Forty times a year we need the conductor that brings 600 A up from a power supply to the negative terminal of an electrolyser test bay. Its datum is the middle of the terminal's flat back, which faces -x and has an M12 stud; the lower joint is an M12 bolt at x 267, z -794, where the next bar, 40 wide, lies on top. On the way it passes an insulating plate from x 13.5 to 23.5, through a slot 45.4 wide and 10.4 high centred at z -794, while the positive conductor runs behind it from x -40 and below it from z -819.

The slot and the next bar point to a section of 40 x 10: 600 / 400 = 1.5 A/mm², and 2.3 across a bolt hole. Over roughly 1.1 m the loss is about 17 W, which the bar's surface sheds to the air.

One bend makes the shape. The upright leg lies flat against the terminal and the level leg goes through the slot. The inside radius of 12 is gentle for 10 mm copper, and the bend ends at x 12, just 1.5 before the insulating plate, so only straight bar enters the slot. A wider bend would jam there.

Both holes are 13.5 and 20 from the ends, which gives the lower joint a 40 x 40 lap. The positive conductor stays 30 behind the upright leg and 20 below the level one.

The bar is laser cut from copper ETP and bent. Its joint faces are brushed bright and greased before bolting, so that they keep a low resistance.

The model, in build123d:

```python
"""Minus bar."""

from build123d import *

X = Vector(1, 0, 0)
Z = Vector(0, 0, 1)
ORIGIN = Vector(0, 0, 0)
LENGTH = 2300
BAY_X = 1550  # face of the bay wall
SHEET = 1.5
SKIN = 20  # from the outer faces to the frame
CLEAR = {3: 3.4, 4: 4.5, 5: 5.5, 6: 6.6, 8: 9, 10: 11, 12: 13.5}
BENCH_POST = 60
BENCH_X = BAY_X - SKIN
END_POST_X = LENGTH - BENCH_POST
RACK_X = (BENCH_X + END_POST_X) / 2
RACK_UNIT = 44.45
COMPUTER_Z = 260
SUPPLY_Z = COMPUTER_Z + 7 * RACK_UNIT
CASE_T = 2
CARRIER_T = 8
CARRIER_Z = CASE_T + CARRIER_T
SINK = (120, 220, 45)
SINK_Z = CARRIER_Z + SINK[2]
MODULE = (106.4, 61.4, 30)
POLE_Z = SINK_Z + MODULE[2]  # tops of all terminals
RECTIFIER_AT = Vector(100, 405)
BAR_W = 40
BAR_T = 10
INSULATOR_T = 10
TERMINAL_LENGTH = INSULATOR_T + 0.5
BAR_X = BENCH_X - SHEET - TERMINAL_LENGTH
MINUS_Z = 1455
MINUS_RUN_Z = SUPPLY_Z + POLE_Z + BAR_T / 2  # middle of the level run
LUG_X = RECTIFIER_AT.X


def plane_at(origin, way=Z, x=None):
    """The plane at origin that faces that way; on an upright one, y is up."""
    if x is None:
        x = X if abs(way.Z) > 0.99 else Z.cross(way)
    return Plane(Vector(origin), x_dir=x, z_dir=way)


def at(origin, way=Z, x=None):
    return Location(plane_at(origin, way, x))


def boss(points, way, d, length, mode=Mode.ADD):
    with Locations(*(at(point, way) for point in points)):
        Cylinder(d / 2, length, align=(Align.CENTER, Align.CENTER, Align.MIN), mode=mode)


def drill(points, way, d, depth):
    boss(points, way, d, depth, Mode.SUBTRACT)


def pierce(points, way, d, reach):
    """Holes that run this far to both sides of their points."""
    drill([Vector(point) - way * reach for point in points], way, d, 2 * reach)


def midplane(sketch, half, mode=Mode.ADD):
    """Extrudes a sketch this far to both sides."""
    way = sketch.faces()[0].normal_at()
    return extrude(Pos(way * -half) * sketch, 2 * half, dir=way, mode=mode)


def outline(points, radii=(), plane=Plane.XY):
    """A polygon; radii lists (corner, radius) for the corners that are rounded."""
    with BuildSketch(plane) as sketch:
        with BuildLine():
            Polyline(*points, close=True)
        make_face()
        for corner, radius in radii:
            fillet(sketch.vertices().sort_by_distance(Vector(corner))[0], radius)
    return sketch.sketch


def parallel(points, t):
    """The line that runs t to the left of points."""
    points = [Vector(p) for p in points]
    left = [Z.cross((b - a).normalized()) for a, b in zip(points, points[1:])]
    return [p + (a + b) * (t / (1 + a.dot(b))) for p, a, b in zip(points, left[:1] + left, left + left[-1:])]


def folded(points, t, plane=Plane.XY, radius=None):
    """Section of a folded sheet: one face follows points, the metal lies to their left. The inner radius is t unless given."""
    radius = radius or t
    near, far, radii = [Vector(p) for p in points], parallel(points, t), []
    for a, b, c, other in zip(near, near[1:], near[2:], far[1:]):
        outer, inner = (b, other) if (b - a).cross(c - b).Z > 0 else (other, b)
        radii += [(outer, radius + t), (inner, radius)]
    return outline(near + far[::-1], radii, plane)


drop = MINUS_Z - MINUS_RUN_Z
reach = RACK_X - LUG_X - BAR_X
jog = 0

back = -BAR_T - jog
step = [(-BAR_T, -60), (back, -60 - 1.5 * jog)] if jog else []
with BuildPart() as bar:
    line = [(-BAR_T, BAR_W / 2), *step, (back, -drop - BAR_T / 2), (reach + BAR_W / 2, -drop - BAR_T / 2)]
    midplane(folded(line, BAR_T, Plane.XZ, 12), BAR_W / 2)
    drill([ORIGIN], -X, CLEAR[12], BAR_T)
    pierce([(reach, 0, -drop)], Z, CLEAR[12], BAR_T)

result = bar.part
```
